Both ends of a foil slitter's knife arbors run in the same housing, 80 a year, and lift out of it upward. From its foot's middle, x along the web, y back, z up: deck screws M8 at x ±56 and 6 mm dowels at ±38; two bearing blocks 84 wide, 70 between side grooves of 15, the lower fixed on z 26, the upper sliding from z 123.6 to 204.5; cap screws M6 at x ±58, z 205; tie bars, M6, at x ±60.5, z 180 and x 60.5, z 126.5; guard screws M4 at x 64, z 28 and 91; and on the infeed side an 11 mm spindle at y 1, z 161, its 3 mm stop pins at y −3.5, z 149.5 and 172.5, its M4 keeper screw sunk in the front face at x −57, z 161, under a gear cover, and switch screws M4 at y 7, z 169 and 191. Cutting pushes the upper block up with 270 N.

The arbors lift out with their blocks, so the housing is a C45 block, 140 × 30 × 205, with a slot 70 wide that is open at the top. Rebates 85 wide and 7.5 deep on both faces leave a tongue 15 thick down each side. The blocks' grooves run on these tongues, which hold them along the arbor. The slot's floor at 26 carries the lower block, and an M8 set screw from the outfeed side fixes it.

Strength is no issue: beside the spindle's bore about 490 mm² remain, and half of 270 N pulls on them with 0.3 MPa.

One piece serves both ends because the tie screws' counterbores and the guard's threads are on both faces.

One dowel hole is round. The other is a slot, 8 × 6, which takes up scatter in the dowels' distance. A 4 mm hole near the foot takes a tool to prise the housing off them. Inside corners of radius 5 suit the cutter, and nickel plating prevents rust.

The model, in CadQuery:

```python
"""Knife housing."""

import cadquery as cq


def grid(us, vs):
    return [(u, v) for v in vs for u in us]


def both(size, middle=0):
    return (middle - size, middle + size)


def about(centre, points):
    return [(centre[0] + u, centre[1] + v) for u, v in points]


PITCH = {3: 0.5, 4: 0.7, 5: 0.8, 6: 1, 8: 1.25, 10: 1.5}
CORE = {3: 2.5, 4: 3.3, 5: 4.2, 6: 5, 8: 6.8, 10: 8.5}
CLEAR = {3: 3.4, 4: 4.5, 5: 5.5, 6: 6.6, 8: 9}
COUNTERBORE = {4: 8, 5: 9.5, 6: 11, 8: 15}
SINK = {5: 5.5, 6: 6.5, 8: 8.5}  # depth of a counterbore
THIN = 1.5
DOWEL = 6
DOWEL_DEPTH = 13
DOWEL_SLOT, DOWEL_LEAD = 8, 0.5  # of two dowels, one stands in a round hole and one in a slot that points at it
DECK_Z = 845
LOWER_Z = 906  # the web lies on the lower knives from 19 degrees before their top until it is cut
HOUSING_W = 140
HOUSING_H = 205
HOUSING_T = 30
HOUSING_YS = (-330, 15)
CASSETTE_BACK = HOUSING_YS[1] + HOUSING_T / 2
BLOCK = 70
BLOCK_W = 84
BLOCK_R = 5
TONGUE = 15
REBATE_W = BLOCK_W + 1
HOUSING_FEET, CAP_SCREWS = both(56), both(58)
HOUSING_DOWELS = both(38)
BLOCK_SCREW_Z = 918
PRISE_Z = 8
THROW, THROW_Z = 2, 1006  # half a turn of an eccentric draws the upper knives this far off the lower ones
ECCENTRIC_D = 11
ECCENTRIC_KEEPER = 13
KEEPER_SINK = 4.2
THROW_STOPS = grid([(THROW - DOWEL - 3) / 2], both(11.5, THROW_Z))
TIE, TIE_Z = 16, 1025
WEB_SLOT = 7.5
OUTFEED_H = 111
TIE_X = HOUSING_W / 2 - THIN - TIE / 2
TIES = grid(both(TIE_X), [TIE_Z]) + [(TIE_X, DECK_Z + OUTFEED_H + WEB_SLOT + TIE / 2)]  # the third is the roof of the slot where the cut strips leave
SWITCH_HOLES = grid([19], both(11))
SWITCH_Y = CASSETTE_BACK - HOUSING_T + 3
OUTFEED_SCREWS = grid([64], (873, 936))
PIN_D, PIN_L = 3, 14  # ISO 8752, the stop pins of the eccentric; half their length stands in the housing

# The faces of the housing; on its sides, heights count from the machine's zero
BOTTOM = cq.Workplane(cq.Plane(origin=(0, 0, 0), xDir=(1, 0, 0), normal=(0, 0, -1)))
TOP = cq.Workplane("XY", origin=(0, 0, HOUSING_H))
FRONT = cq.Workplane("XZ", origin=(0, -HOUSING_T / 2, -DECK_Z))
BACK = cq.Workplane("ZX", origin=(0, HOUSING_T / 2, -DECK_Z))  # takes (z, x)
RIGHT = cq.Workplane("YZ", origin=(HOUSING_W / 2, 0, -DECK_Z))
LEFT = cq.Workplane("ZY", origin=(-HOUSING_W / 2, 0, -DECK_Z))  # takes (z, y)


def swapped(points):
    return [(v, u) for u, v in points]


def stepped(*steps, pointed=False):
    """A cutter down from the origin, of (diameter, depth) from the widest step to the narrowest."""
    outline, bottom = [(0, 0)], 0
    for diameter, depth in steps:
        outline += [(diameter / 2, -bottom), (diameter / 2, -depth)]
        bottom = depth
    outline.append((0, -bottom - (0.3 * diameter if pointed else 0)))
    return cq.Workplane("XZ").polyline(outline).close().revolve(360, (0, 0, 0), (0, 1, 0)).val()


def blind(diameter, depth):
    return stepped((diameter, depth), pointed=True)


def tapped(thread, depth):
    return stepped((thread, depth), (CORE[thread], depth + 2 * PITCH[thread]), pointed=True)


def counterbored(thread, depth, sink):
    return stepped((COUNTERBORE[thread], sink), (CLEAR[thread], depth))


def holes(face, points, cutter):
    return face.pushPoints(points).eachpoint(lambda place: cutter.moved(place), True)


housing = cq.Workplane("XY").box(HOUSING_W, HOUSING_T, HOUSING_H, centered=(True, True, False))

# Dowels: the slot lies along x, and takes up the scatter in their distance
housing = (
    housing
    .cut(holes(BOTTOM, [(HOUSING_DOWELS[0], 0)], blind(DOWEL, DOWEL_DEPTH)))
    .cut(BOTTOM.center(HOUSING_DOWELS[1], 0).slot2D(DOWEL_SLOT, DOWEL).extrude(-DOWEL_DEPTH))
    .edges(cq.selectors.BoxSelector((-45, -5, -0.1), (45, 5, 0.1)))
    .chamfer(DOWEL_LEAD)
)

housing = (
    housing
    .cut(holes(BOTTOM, [(x, 0) for x in HOUSING_FEET], tapped(8, 15)))
    .cut(holes(RIGHT, [(0, DECK_Z + PRISE_Z)], blind(4, 6)))  # to prise it off the dowels
    .cut(holes(TOP, [(x, 0) for x in CAP_SCREWS], tapped(6, 14)))
)

# Window, open at the top
window = (0, 0, LOWER_Z - BLOCK / 2 + HOUSING_H / 2 - DECK_Z)
opening = cq.Workplane("XY", origin=window).box(BLOCK, HOUSING_T, HOUSING_H).edges("|Y").fillet(BLOCK_R)
rebates = (  # rebates leave a tongue on each side, which guides the blocks
    cq.Workplane("XY", origin=window)
    .box(REBATE_W, HOUSING_T, HOUSING_H)
    .edges("|Y")
    .fillet(BLOCK_R)
    .cut(cq.Workplane("XY", origin=window).box(HOUSING_W, TONGUE, 2 * HOUSING_H))
)
housing = housing.cut(opening).cut(rebates)

# Bore of the eccentric, H7
side = (HOUSING_W - BLOCK) / 2
housing = (
    housing
    .cut(holes(LEFT, [(THROW_Z, THROW / 2)], stepped((ECCENTRIC_D, side))))
    .faces("<X")
    .edges("%CIRCLE")
    .chamfer(0.5)
)

block_screw = stepped((CLEAR[8], 15), (8, side))  # M8
tie_screw = counterbored(6, HOUSING_T / 2, SINK[6])
outfeed_screw = tapped(4, 7.5)
keeper = stepped((COUNTERBORE[4], KEEPER_SINK), (4, HOUSING_T / 2))  # M4, under the gear cover
switch_holes = about((SWITCH_Y - HOUSING_YS[1], TIE_Z), SWITCH_HOLES)
housing = (
    housing
    .cut(holes(RIGHT, [(0, BLOCK_SCREW_Z)], block_screw))
    .cut(holes(FRONT, TIES, tie_screw))
    .cut(holes(BACK, swapped(TIES), tie_screw))
    .cut(holes(FRONT, OUTFEED_SCREWS, outfeed_screw))
    .cut(holes(BACK, swapped(OUTFEED_SCREWS), outfeed_screw))
    .cut(holes(FRONT, [(ECCENTRIC_KEEPER - HOUSING_W / 2, THROW_Z)], keeper))
    .cut(holes(LEFT, swapped(switch_holes), tapped(4, 8.5)))
    .cut(holes(LEFT, swapped(THROW_STOPS), blind(PIN_D, PIN_L / 2)))
)

result = housing
```
